Gas enters an ion pump through this part, which joins the inlet flange to the vacuum body. Its lower end meets a collar 101.6 mm across outside and 2.5 mm thick. Taking the collar's rim as datum, the flange has a socket of 102 mm bore that opens downward, with its mouth 53.5 mm up and its floor 61.5 mm up. Both joints are welded and must be tight for ultra-high vacuum, at 1 bar from outside and through bakes at 350 °C. The pump may hang from it with 180 N. A clear passage of at least 90 mm is wanted for the gas, in 400 pumps a year.

Stock 4 inch tube is 101.6 mm across, which matches the collar and enters the socket with 0.2 mm a side. So the neck is a sawn length of 304L tube with no seam of its own to make or test.

The loads are small. At a 2 mm wall, 1 bar gives a hoop stress of 0.1 × 50.8 / 2 = 2.5 MPa, and 180 N adds 0.3 MPa. The wall is chosen for welding: it is close to the collar's 2.5 mm, so the butt joint melts evenly. The bore is 97.6 mm, comfortably over the 90 asked for.

It is 61.5 mm long, from the collar's rim to the floor of the socket. Both ends are faced after sawing, because a butt weld that must hold ultra-high vacuum needs square edges without a gap.

CAD program (CadQuery, mm):

```python
"""Neck."""

import cadquery as cq

CF100_THICK = 20
INLET_Z = 232
NECK_D, NECK_WALL, NECK_SOCKET = 101.6, 2, 8  # 4 inch tube
COLLAR_H = 7
COVER_TOP = 153
COVER_T = 1.5
BODY_TOP = COVER_TOP - COVER_T  # the covers lie on the top plate
NECK_Z = BODY_TOP + COLLAR_H
NECK_L = INLET_Z - CF100_THICK + NECK_SOCKET - NECK_Z
outside = NECK_D
wall = NECK_WALL
length = NECK_L

result = (
    cq.Workplane("XY")
    .circle(outside / 2)
    .circle(outside / 2 - wall)
    .extrude(length)
)
```
